Each drone motor needs a shaft that centres its rotor cap and propeller. The cap drives the propeller through screws, so the shaft carries no drive torque. 400 are needed a year.

- Datum: the motor's mounting face, z toward the propeller.
- Two bearings, 12 × 24 × 6 mm, fill z = −2 to 4 and z = 32 to 38. Their inner rings are 15.8 mm across.
- The rotor cap has a 15 mm bore from z = 39 to 45, then a recess 18.4 mm across up to its top at z = 47.
- The propeller hub lies on the cap. It has a 10 mm bore and is 8 mm thick, with a flat washer on top.
- Thrust: up to 142 N, pulling the rotor off the motor in upper positions and pushing it on in lower ones.
- Up to 4,150 rpm, outdoors in rain.
- Below the bearings, 4 mm are free.

Thrust can act either way, so the shaft needs a stop at each end of the bearing pair. It is turned in 303 stainless, which cuts cleanly and stands rain. All seats are made in one chucking against the tailstock, so cap, propeller and bearings share one axis.

The 12 mm stem carries both bearings. At z = 38 it steps up to 15.04 mm, a press fit in the cap. That step bears on the upper inner ring alone, as it is smaller than 15.8 mm, and takes the inward push.

For the outward pull, an 18 mm head, 2 mm thick, lies in the cap's recess under the propeller. A circlip below the lower bearing holds the other end. Its 11.5 mm groove has a 9.2 mm² shoulder, so 142 N gives 15 MPa.

A 9.95 mm pilot centres the propeller. It ends 1 mm below the hub's top, so the washer clamps the hub and not the shaft.

CAD program (FreeCAD, mm):

```python
"""Rotor shaft. Its head lies between cap and propeller, and a circlip holds it behind the inner bearing"""

import FreeCAD as App
import Part
from FreeCAD import Vector

LEAD = 0.5  # lead-in on seats, bores and spigots
CAP_TOP = 47
BASE_HUB = (34, 38)
BEARING = (12, 24, 6)
BEARING_ZS = (-2, BASE_HUB[1] - BEARING[2])
SHAFT_SEAT, SHAFT_PRESS, SHAFT_HEAD, SHAFT_END = 15, 0.04, (18, 2), -4.5
CLIP_GROOVE = (11.5, 1.1)
PROP_HUB_T = 8
PROP_PILOT = 10


def turned(outline):
    """Revolves a half section of (diameter, z) about Z."""
    points = [Vector(d / 2, 0, z) for d, z in outline]
    half = Part.Face(Part.makePolygon(points + points[:1]))
    return half.revolve(Vector(0, 0, 0), Vector(0, 0, 1), 360)


def straight_tube(d, wall, start, end):
    base = Vector(0, 0, start)
    outer = Part.makeCylinder(d / 2, end - start, base)
    return outer.cut(Part.makeCylinder(d / 2 - wall, end - start, base))


SHAFT_STEM = [(BEARING[0] - 2 * LEAD, SHAFT_END), (BEARING[0], SHAFT_END + LEAD), (BEARING[0], BASE_HUB[1]), (SHAFT_SEAT + SHAFT_PRESS - 2 * LEAD, BASE_HUB[1]), (SHAFT_SEAT + SHAFT_PRESS, BASE_HUB[1] + LEAD),
              (SHAFT_SEAT + SHAFT_PRESS, CAP_TOP - SHAFT_HEAD[1]), (SHAFT_HEAD[0], CAP_TOP - SHAFT_HEAD[1])]
SHAFT_PILOT = [(PROP_PILOT - 0.05 - 2 * LEAD, CAP_TOP + PROP_HUB_T - 1), (PROP_PILOT - 0.05, CAP_TOP + PROP_HUB_T - 1 - LEAD), (PROP_PILOT - 0.05, CAP_TOP), (SHAFT_HEAD[0], CAP_TOP)]

shaft = turned([(0, SHAFT_END), *SHAFT_STEM, *SHAFT_PILOT[::-1], (0, SHAFT_PILOT[0][1])])
shaft = shaft.cut(straight_tube(BEARING[0] + 1, (BEARING[0] + 1 - CLIP_GROOVE[0]) / 2, BEARING_ZS[0] - CLIP_GROOVE[1], BEARING_ZS[0]))

result = shaft
Part.show(result)
```
